On a mask aligner's microscope the user sets the distance between two objectives with a fingertip control on each side. Each control moves one objective carriage by 21 mm.

Distances count outward from the microscope's centre plane, along the control's axis.

- Carriage: tapped M4, pitch 0.7 mm. Its thread lies between 0 and 18 mm when closed up, and between 21 and 39 mm when fully out.
- The opposite control lies on the same axis, beyond the centre plane.
- Keeper: a fork with a 3 mm slot, from 38.95 to 41.95 mm, pushed on from below after the control is in. It must hold the control both ways.
- Floor plate: 4.1 mm hole from 45 to 84 mm, where the side face is. The control goes in from outside.
- Wave washer on the side face: 4.3 mm bore, 9 mm outside, 0.55 mm high when fitted.
- Load: a hard fingertip twist of 0.1 N m against the end stop.
- 60 a year.

A single turned piece of stainless steel 303 serves as lead screw, journal and knob. It enters through a 4.1 mm hole, so everything inward of the side face is at most 4 mm in diameter.

The M4 thread starts at 1 mm, which leaves 2 mm to the opposite screw. The 21 mm travel takes 21/0.7 = 30 turns.

At the keeper a groove 3.1 mm wide and 2.8 mm in diameter takes the 3 mm fork. The 0.1 mm of play would be felt when the user changes direction. A 6 mm shoulder at 84.55 mm therefore presses on the wave washer, which pulls the screw outward against the fork.

The groove is the weakest section and carries the full twist: 16 x 100/(π x 2.8³) = 23 MPa in shear. At the outer end stop the carriage bears on the fork, and the thread pulls on the groove as well. With a thread friction of 0.1 the pull is 100/(0.7/(2π) + 0.58 x 0.1 x 3.55) = 315 N, or 315/(π x 1.4²) = 51 MPa. Together they come to √(51² + 3 x 23²) = 65 MPa, well within what the steel bears.

The knob is 9 mm in diameter and 10 mm long, with twelve flutes. The 5.5 mm neck before it keeps it 6 mm off the side face, so that fingertips get round it.

The model, in OpenSCAD:

```openscad
// Spacing screw.

$fn = 96;
eps = 0.01;

BODY_W = 168;
OBJECTIVE_X = 9;
OBJECTIVE_TRAVEL = 21;
CARRIAGE_W = 17.9;
KEEPER_X = OBJECTIVE_X + OBJECTIVE_TRAVEL + CARRIAGE_W / 2;
SPACING_SHOULDER = BODY_W / 2 + 0.55;

// Half section of a turned piece, from diameters and heights.
module section(points) {
    polygon([for (p = points) [p[0] / 2, p[1]]]);
}

function groove(outside, root, z, wide) = [
    [outside, z - wide / 2],
    [root, z - wide / 2],
    [root, z + wide / 2],
    [outside, z + wide / 2]
];

module flutes(d, count, width, z) {
    for (k = [0 : count - 1])
        rotate([0, 0, k * 360 / count])
            translate([(d + width / 2) / 2, 0, z[0] - eps])
                cylinder(d = width, h = z[1] - z[0] + 2 * eps);
}

end = SPACING_SHOULDER;

module screw() {
    difference() {
        rotate_extrude()
            section(concat(
                [[0, 1], [3, 1], [4, 1.5]],
                groove(4, 2.8, KEEPER_X + 1.5, 3.1),
                [
                    [4, end], [6, end],
                    [6, end + 5.5], [9, end + 5.5],
                    [9, end + 14.5], [8, end + 15.5],
                    [0, end + 15.5]
                ]
            ));
        flutes(9, 12, 2, [end + 5.5, end + 15.5]);
    }
}

screw();
```
